- Carries a battery vehicle's control gear upright on its deck, so that it can be wired on the bench and lifted in whole.
- Devices, as width × height, with two M4 fixings at the pitch given: three motor drives 126 × 64 (140); PLC 122 × 90 (136); contactor 56 × 62 (72); fuse holder 36 × 90 (52); terminals 154 × 44 (170); safety relay 90 × 44 (104).
- Circuit board 190 × 100, with six M3 posts: three columns 90 apart, two rows 90 apart.
- Datum: deck top and vehicle centreline. Room: 278 mm each side, 320 mm high. Cables must pass the right-hand end.
- Deck: 8 mm steel, with four M6 threads in a row across it, 100 and 257 mm each side of the centreline.
- All devices are reached from one side.
- Load: a fitter's 300 N pull at the top edge.
- Needed: 300 a year.

The devices fill a field about 520 mm wide, so the plate is 530 by 273 mm. That leaves 13 mm at each end, where cables pass.

It is S235 of 4 mm, laser-cut and folded once, with a 36 mm foot along the bottom. Four 6.6 mm holes in the foot take screws into the deck, so the wired plate goes in and out as one unit.

Sixteen M4 and six M3 threads are tapped straight into the sheet. Four millimetres gives the M4 screws one diameter of thread, with no nuts behind.

The fitter's pull bends the plate above the fold with 300 × 269 / (530 × 4² / 6) = 57 MPa. At 2 mm it would be four times that, about at yield.

The three drives are stacked at the left, 75 mm apart, with 11 mm of air between them. The board is in the middle above the terminals, and the PLC is at the right above contactor and fuse.

The model, in CadQuery:

```python
"""Gear plate. z = 0 is the floor, 272 below the deck's top; y = 0 is the vehicle's centreline; x runs rearward from the drive axle."""

import cadquery as cq

SIDES = (-1, 1)  # left, right
CLEAR = {3: 3.4, 4: 4.5, 5: 5.5, 6: 6.6, 8: 9, 10: 11, 12: 13}  # clearance holes; tapped holes are drawn at the thread's size
DECK_TOP = 272
PLATE_X, PLATE_T, PLATE_HALF, PLATE_TOP, PLATE_FEET = -140, 4, 265, 545, [(-120, y) for y in (-257, -100, 100, 257)]
DRIVE_SPOTS = [(-185, z) for z in (345, 420, 495)]  # travel, lift, film feed: (y, z) on the plate
PLC_SPOT, CONTACTOR_SPOT, FUSE_SPOT, TERMINAL_SPOT, BOARD_SPOT, SAFETY_SPOT = (185, 490), (145, 360), (225, 360), (0, 375), (0, 490), (-40, 318)
DRIVE_PITCH = 140
PLC_PITCH = 136
CONTACTOR_PITCH = 72
FUSE_PITCH = 52
TERMINAL_PITCH = 170
SAFETY_PITCH = 104
BOARD_HOLES = [(x, y) for x in (-90, 0, 90) for y in (-45, 45)]


def ears(spot, pitch):
    return [(spot[0] + s * pitch / 2, spot[1]) for s in SIDES]


GEAR_EARS = [e for spot, pitch in [*((s, DRIVE_PITCH) for s in DRIVE_SPOTS), (PLC_SPOT, PLC_PITCH), (CONTACTOR_SPOT, CONTACTOR_PITCH),
                                   (FUSE_SPOT, FUSE_PITCH), (TERMINAL_SPOT, TERMINAL_PITCH), (SAFETY_SPOT, SAFETY_PITCH)] for e in ears(spot, pitch)]
BOARD_POSTS = [(BOARD_SPOT[0] + x, BOARD_SPOT[1] + y) for x, y in BOARD_HOLES]

deck = cq.Workplane("XY", origin=(0, 0, DECK_TOP))
face = cq.Workplane("YZ", origin=(PLATE_X, 0, 0))

# sheet bent with an inside radius of one thickness
part = (
    cq.Workplane("XZ")
    .polyline([
        (PLATE_X - PLATE_T, PLATE_TOP),
        (PLATE_X - PLATE_T, DECK_TOP),
        (PLATE_X + 32, DECK_TOP),
        (PLATE_X + 32, DECK_TOP + PLATE_T),
        (PLATE_X, DECK_TOP + PLATE_T),
        (PLATE_X, PLATE_TOP),
    ])
    .close()
    .extrude(PLATE_HALF, both=True)
    .edges("|Y and <X and <Z")
    .fillet(2 * PLATE_T)
    .edges(cq.selectors.NearestToPointSelector((PLATE_X, 0, DECK_TOP + PLATE_T)))
    .fillet(PLATE_T)
)

part = (
    part
    .copyWorkplane(deck).pushPoints(PLATE_FEET).circle(CLEAR[6] / 2).cutBlind(PLATE_T)
    .copyWorkplane(face).pushPoints(GEAR_EARS).circle(4 / 2).cutBlind(-PLATE_T)
    .copyWorkplane(face).pushPoints(BOARD_POSTS).circle(3 / 2).cutBlind(-PLATE_T)
)

result = part
```
